This shaft carries a manipulator's whole arm, sticking out in front, and rolls it 90° each way.

Positions along the axis, forward positive, from the lift column's centre line:
- Rear bearing 50 x 80 x 16: from -150 to -134 mm. It floats in its wall.
- Front bearing 60 x 95 x 18: from 77 to 95 mm. It locates the shaft. The wall's front face is at 95.
- Rotary actuator: 35 mm bore from -150 to -223 mm, with a keyway for a 10 x 8 parallel key. It goes on last, from behind.
- Arm: flat face at 125 mm, with a 25 mm pilot hole and four M12 threads on a 66 mm square.
- Bending moment at the front bearing: 1.8 kN m.
- Torque: 435 N m working, 580 at the relief valve.

Torsion in the tail governs. Just behind the front seat, where the shaft is 58 mm across, the 1.8 kN m gives about 90 MPa; in the 35 mm tail, 580 N m gives 69 MPa of torsion before the keyway is counted. That is shear, and strains the steel as much as √3 x 69 = 119 MPa of bending. The load reverses as the arm rolls and the keyway is a notch, so I choose heat-treated 42CrMo4, turned from one bar with its flange.

Diameters step down to the rear: 60, 58, 50, 35. So the front bearing slides over the 58 mm middle to its 68 mm shoulder, and rear bearing and actuator follow from behind. Both seats are ground 0.02 mm oversize for a press fit.

The flange is 116 mm across and 15 mm thick, with a short pilot for the arm. It starts 15 mm in front of the wall, which leaves room for the M12 heads behind it. Those heads clear the 68 mm shoulder by about 2 mm.

The keyway is 56 mm long and 5 mm deep. An M12 thread in the tail takes the screw that holds the actuator's pinion on.

The model, in build123d:

```python
"""Roll shaft."""

from functools import cache
from build123d import *

ROOT_REAR = -150
FRONT_WALL_X = 95
REAR_BEARING, FRONT_BEARING = (50, 80, 16), (60, 95, 18)  # 6010 and 6012
ROLL_END_D, ROLL_FLANGE, ROLL_FLANGE_X, ROLL_BOLT = 35, (116, 15), 110, 33
ROLL_PILOT = (25, 8)
ROLL_KEY = (10, 8, 56)
ROLL_KEYWAY = 5
ACTUATOR_L = 72
PITCH = {3: 0.5, 4: 0.7, 5: 0.8, 6: 1, 8: 1.25, 10: 1.5, 12: 1.75}
CLEAR = {3: 3.4, 4: 4.5, 5: 5.5, 6: 6.6, 8: 9, 10: 11, 12: 13.5}
TIGHT = 0.02  # interference of the ground bearing seats
BLIND = {6: 14, 8: 16, 10: 18, 12: 22}  # depth of blind threads
X = Vector(1, 0, 0)
Z = Vector(0, 0, 1)
BASE = (Align.CENTER, Align.CENTER, Align.MIN)
CUT = Mode.SUBTRACT
BOTH = (-1, 1)


def at(point=(0, 0, 0), up=Z, along=None):
    return Plane(origin=point, x_dir=along, z_dir=up).location


def square(x, y=None):
    return [(i * x, j * (y or x)) for i in BOTH for j in BOTH]


def rod(d, start, way, length, mode=Mode.ADD):
    with Locations(at(start, way)):
        Cylinder(d / 2, length, align=BASE, mode=mode)


def hole(d, start, way, depth):
    rod(d, start, way, depth, CUT)


def tapped(d, start, way):
    """A blind thread, with its core hole three pitches deeper."""
    hole(d, start, way, BLIND[d])
    hole(d - PITCH[d], start, way, BLIND[d] + 3 * PITCH[d])


def outline(*points, mode=Mode.ADD):
    """A polygon, whichever way round its corners are listed."""
    points = [Vector(p) for p in points]
    turn = sum(a.cross(b).Z for a, b in zip(points, points[1:] + points[:1]))
    Polygon(*(points if turn > 0 else points[::-1]), align=None, mode=mode)


def turned(*profile, axis=Plane.XY, mode=Mode.ADD):
    """Revolves corners (diameter, z) or (diameter, z, chamfer) about the plane's normal."""
    corners, points = [Vector(p[0] / 2, p[1]) for p in profile], []
    for k, corner in enumerate(corners):
        sides = (corners[k - 1], corners[(k + 1) % len(corners)]) if len(profile[k]) > 2 else ()
        points += [corner + (side - corner).normalized() * profile[k][2] for side in sides] or [corner]
    with BuildSketch(Plane(axis.origin, axis.x_dir, -axis.y_dir)) as section:
        outline(*points)
    revolve(section.sketch, Axis(axis.origin, axis.z_dir), mode=mode)


ACTUATOR_X = ROOT_REAR - ACTUATOR_L / 2
ROLL_TAIL = ROOT_REAR - ACTUATOR_L + 1


@cache
def make_roll_shaft():
    rear, front, (flange, thick), spigot = REAR_BEARING[0], FRONT_BEARING[0], ROLL_FLANGE, ROLL_PILOT[0] - 0.05
    shoulder, seat, face = ROOT_REAR + REAR_BEARING[2], FRONT_WALL_X - FRONT_BEARING[2] - 2, ROLL_FLANGE_X + thick
    with BuildPart() as shaft:
        turned((0, ROLL_TAIL), (ROLL_END_D, ROLL_TAIL, 1), (ROLL_END_D, ROOT_REAR + 0.5), (rear + TIGHT, ROOT_REAR + 0.5, 1), (rear + TIGHT, shoulder),
               (front - 2, shoulder, 0.5), (front - 2, seat - 1), (front + TIGHT, seat), (front + TIGHT, FRONT_WALL_X), (front + 8, FRONT_WALL_X, 0.5),
               (front + 8, ROLL_FLANGE_X), (flange, ROLL_FLANGE_X, 1), (flange, face, 1), (spigot, face), (spigot, face + ROLL_PILOT[1], 1), (0, face + ROLL_PILOT[1]))
        for x, y in square(ROLL_BOLT):
            hole(CLEAR[12], (x, y, ROLL_FLANGE_X), Z, thick)
        tapped(12, Z * ROLL_TAIL, Z)
        with BuildSketch(Plane((ROLL_END_D / 2, 0, ACTUATOR_X), x_dir=Z, z_dir=X)):
            SlotOverall(ROLL_KEY[2], ROLL_KEY[0])
        extrude(amount=-ROLL_KEYWAY, mode=CUT)
    return shaft.part


result = make_roll_shaft()
```
